In the two largest joints of a robot arm, a frameless motor has to be held in line with its hollow reducer. Distances run back from the reducer's flange, which is 147 mm across. Its body, 115 mm in diameter, reaches to 32.5. The stator, 85 mm in diameter, lies from 50.5 to 73.5, and its windings go on for another 5.5 mm. The shaft's rear bearing, 37 mm outside and 7 wide, ends at 88.5, and a brake 70 mm across follows, on three M4 screws on a 58 mm circle. The air gap is only 0.6 mm. The arm's casting offers a 121 mm bore and twelve M5 threads on 132 mm, and the reducer passes up to 300 N m into it through this piece. The motor's leads need a way out, and the housing an M3 earth screw. A hundred are made a year.

With 0.6 mm between rotor and stator, the seats for reducer, stator and bearing must share one axis. The can is therefore one piece of 6061-T6, turned, with all its seats bored in a single chucking. A separate end plate would add a joint between bearing and stator.

A 4 mm flange is clamped between reducer and casting by the twelve M5 screws, so the 300 N m passes through it and the thin barrel carries only the reaction of motor and brake. Behind it a 120.86 mm pilot centres the can in the casting.

The barrel then steps down to 90 mm, with walls of about 2.5 mm round the bonded stator. A 1 mm shoulder stops the stator at 73.5, and the bore of 83 mm below it clears the windings.

The 9 mm end plate holds the bonded bearing, with a small lip behind it, takes the brake's M4 threads and has enough rim for the M3 earth screw. The leads leave through a 5 mm hole in the side.

CAD program (CadQuery, mm):

```python
"""Motor can 32."""

import cadquery as cq

PITCH = {3: 0.5, 4: 0.7, 5: 0.8, 6: 1.0, 8: 1.25, 10: 1.5}
CLEAR = {3: 3.4, 4: 4.5, 5: 5.5, 6: 6.6, 8: 9, 10: 11}
LEAD_IN = 0.5  # chamfer on bores, pilots and shaft ends
PILOT_PLAY, WIDE_PLAY = 0.04, 0.14  # the first is added to the can's bore for the reducer; the can's pilot is smaller by the second, as the casting's bore is over 100 and so milled
BOND_GAP, SEAT_PLAY = 0.05, 0.02  # bonded parts; bearing seats, with a retaining compound that can be pulled apart
CAN_FLANGE = 4
CAN_WALL = 2.5
SHAFT_FLANGE = 4
LEAD_ANGLE, LEAD_HOLE = 45, 5  # the stator's leads leave the can through a grommet
EARTH_ANGLE = 25
EARTH_THREAD = 7

# hollow strain wave reducer on crossed rollers, high-torque size 32; its flange seats on z = 0 and its output looks up
od, pcd, screws, thread = 147, 132, 12, 5
body, depth = 115, 32.5
out_z, length, in_thread = 25, 65.5, 4
nose = 1  # the input shaft's end, beyond the output face
in_z = out_z + nose - length

# frameless AC servo motor 85 x 23, with its rear bearing and brake
stator, stack = 85, 23
coil = 5.5  # end winding
bearing = (6805, 25, 37, 7)  # number, bore, outside, width
brake = (2, 70, 24, 58, 4, 480)  # N m, diameter, length, screw circle, thread, grams
sleeve = 121  # the can's pilot in the link

stack_top = in_z - SHAFT_FLANGE - in_thread - 3
stack_foot = stack_top - stack
floor = stack_foot - coil - 2.5
back = floor - bearing[3] - 2
lead_z = stack_foot - 3.2
can_r = stator / 2 + CAN_WALL


def chamfered(corners):
    """A closed outline (radius, z); a third number is the chamfer at that corner."""
    points = []
    for k, corner in enumerate(corners):
        here = cq.Vector(*corner[:2])
        if len(corner) > 2:
            for n in (k - 1, k + 1):
                way = (cq.Vector(*corners[n % len(corners)][:2]) - here).normalized() * corner[2]
                points.append(((here + way).x, (here + way).y))
        else:
            points.append((here.x, here.y))
    return points


def can_outline():
    pilot_r, body_r = (sleeve - WIDE_PLAY) / 2, (body + PILOT_PLAY) / 2
    stator_r, coil_r, seat = (stator + BOND_GAP) / 2, stator / 2 - 1, (bearing[2] + SEAT_PLAY) / 2
    step, lip = -depth - 1, back + 1.5
    return chamfered([
        (body_r, 0, LEAD_IN), (od / 2, 0, LEAD_IN), (od / 2, -CAN_FLANGE, LEAD_IN), (pilot_r, -CAN_FLANGE),
        (pilot_r, step - 3, 1), (can_r, step - 3), (can_r, back, LEAD_IN),
        (seat - 1.5, back), (seat - 1.5, lip), (seat, lip), (seat, floor, LEAD_IN),
        (coil_r, floor), (coil_r, stack_foot), (stator_r, stack_foot), (stator_r, step, LEAD_IN), (body_r, step),
    ])


def tapped(m, depth):
    """A blind thread, inward from the can's side at the rim of its bearing plate, drilled two pitches deeper."""
    core = (m - PITCH[m]) / 2
    end = depth + 2 * PITCH[m]
    return (
        cq.Workplane("XY", origin=(can_r, 0, (floor + back) / 2))
        .polyline([(0, 0), (0, m / 2), (-depth, m / 2), (-depth, core), (-end, core), (-end - 0.6 * core, 0)])
        .close()
        .revolve(360, (0, 0, 0), (1, 0, 0))
    )


# Where the stator's leads leave the can
lead = (
    cq.Workplane("YZ", origin=(can_r, 0, lead_z))
    .circle(LEAD_HOLE / 2)
    .extrude(-2 * CAN_WALL)
    .rotate((0, 0, 0), (0, 0, 1), LEAD_ANGLE)
)

# The can's earth screw, in the rim of its bearing plate
earth = tapped(3, EARTH_THREAD).rotate((0, 0, 0), (0, 0, 1), EARTH_ANGLE)

can = (
    cq.Workplane("XZ")
    .polyline(can_outline())
    .close()
    .revolve(360, (0, 0, 0), (0, 1, 0))
    .copyWorkplane(cq.Workplane("XY"))
    .polarArray(pcd / 2, 0, 360, screws)
    .hole(CLEAR[thread])
    .copyWorkplane(cq.Workplane("XY", origin=(0, 0, floor)))
    .polarArray(brake[3] / 2, 60, 360, 3)
    .hole(brake[4])
    .cut(lead)
    .cut(earth)
)

result = can
```
